A parking dock for a 45 kg solar cleaning robot is bolted together on site from loose pieces, and this part is one of its two main rails, 600 a year. From one end, supports bolt on from above or below at 395, 1,190 and 1,985 mm, another piece bolts on from the side at 2,178 mm, and each of these places needs a choice of positions 25 mm either way; 40 mm from each end, 2,300 mm apart, it is bolted sideways with some 15 mm of adjustment along the rail. Bolts are M8 or M10. Between two supports it may have to bear the whole robot, 441 N, or a gale's push of 900 N, and it stands outdoors for years.

A straight piece with bolts from two directions suggests square tube: flat faces on all sides, and the same stiffness both ways. I take 30 × 30 × 2 mm in mild steel.

Supports stand 795 mm apart, and up to 845 mm where two neighbours use the outer holes of their rows. The gale's 900 N in the middle of that longest span bends the tube with 900 × 0.845 / 4 = 190 N m, or 102 MPa with the tube's rounded corners; the robot's weight gives 50 MPa.

Each bolting place has a row of three 11 mm holes, 25 mm apart, through both walls. They take M10 bolts, and M8 with washers. Three rows run downward and one runs across.

At each end a slot of 11 × 26 mm, 40 mm from the end, gives 15 mm of adjustment and takes up what the site's posts are out.

The tube is cut and drilled first and hot-dip galvanised afterwards. Zinc then covers the holes' edges, and reaches the inside through the open ends.

CAD program (FreeCAD, mm):

```python
"""Short dock rail."""

import FreeCAD as App
import Part
from FreeCAD import Vector

DOCK_TUBE = 30
DOCK_WALL = 2
DOCK_HOLE = 11
SHORT_RAIL_L = 2380


def slot(x, length, width=DOCK_HOLE):
    """A slot along x, across the tube at half its height."""
    r = width / 2
    a = length / 2 - r
    y, z = -DOCK_TUBE / 2, DOCK_TUBE / 2
    low_left, low_right = Vector(x - a, y, z - r), Vector(x + a, y, z - r)
    top_left, top_right = Vector(x - a, y, z + r), Vector(x + a, y, z + r)
    outline = Part.Wire([
        Part.LineSegment(low_left, low_right).toShape(),
        Part.Arc(low_right, Vector(x + length / 2, y, z), top_right).toShape(),
        Part.LineSegment(top_right, top_left).toShape(),
        Part.Arc(top_left, Vector(x - length / 2, y, z), low_left).toShape(),
    ])
    return Part.Face(outline).extrude(Vector(0, DOCK_TUBE, 0))


def rounded_bar(w, h, length, r, z=0):
    bar = Part.makeBox(length, w, h, Vector(0, -w / 2, z))
    return bar.makeFillet(r, [e for e in bar.Edges if abs(e.BoundBox.XLength - length) < 0.01])


def box_tube(w, h, length, wall=2, r=3):
    """A tube along x from 0, lying on z = 0."""
    return rounded_bar(w, h, length, r).cut(rounded_bar(w - 2 * wall, h - 2 * wall, length, r - wall, wall))


def row_of_three(middle):
    return [middle - 25, middle, middle + 25]


def downward(xs, d=DOCK_HOLE):
    return [Part.makeCylinder(d / 2, DOCK_TUBE, Vector(x, 0, DOCK_TUBE), Vector(0, 0, -1)) for x in xs]


def across(xs, d=DOCK_HOLE):
    return [Part.makeCylinder(d / 2, DOCK_TUBE, Vector(x, -DOCK_TUBE / 2, DOCK_TUBE / 2), Vector(0, 1, 0)) for x in xs]


holes = downward([x for k in (-1, 0, 1) for x in row_of_three(SHORT_RAIL_L / 2 + 795 * k)]) + across(row_of_three(2178))
slots = [slot(x, length) for x, length in [(40, 26), (SHORT_RAIL_L - 40, 26)]]

tube = box_tube(DOCK_TUBE, DOCK_TUBE, SHORT_RAIL_L, DOCK_WALL)
result = tube.cut(holes + slots)
Part.show(result)
```
